A front flap of a battery cabinet folds down through 90 degrees and would drop if let go. A pad on each side is to slow it.

- The flap's steel cheek passes a fixed, painted post with a gap of 3 mm. The pad sits on the post and rubs on the cheek during the whole swing.
- The post's flat face reaches from 3 to 18 mm behind the cabinet's front.
- The flap turns about an axis 10 mm behind the front. A spacer of 14 mm diameter fills the gap there.
- From 20 to 40 mm above that axis the cheek covers the post's face at every angle.
- The flap's weight gives about 2.7 N m when open, shared by two pads. It is opened only for service.
- The pad must not scratch paint, and is fitted by hand without tools.
- Dry room; 40,000 a year.

Felt rubs on paint without scratching it and keeps pressing as it wears, so I use hard wool felt with an adhesive back. A steel-rule die cuts it from sheet.

It is 4 mm thick for the 3 mm gap, so it is squeezed by a quarter and stays in contact if the flap sits a little to one side. The face is 14 x 16 mm: 14 mm fits the 15 mm of flat post, and 16 mm fits within the 20 mm band that the cheek always covers. Corners of 2 mm radius are less likely to be peeled up by the passing cheek. The braking effect of felt on paint varies, so it needs a trial on a real flap.

The part in CadQuery (millimetres):

```python
"""Brake pad. Felt in a side gap. It rubs on the flap's cheek all through the swing, and slows a flap that is let go"""

import cadquery as cq

TAB_W = 16
BRAKE_L, BRAKE_FREE, BRAKE_R = 14, 4, 2  # felt as cut; the side gap squeezes it by a quarter

result = (
    cq.Workplane("XY")
    .box(BRAKE_L, TAB_W, BRAKE_FREE, centered=(True, True, False))
    .edges("|Z")
    .fillet(BRAKE_R)
)
```
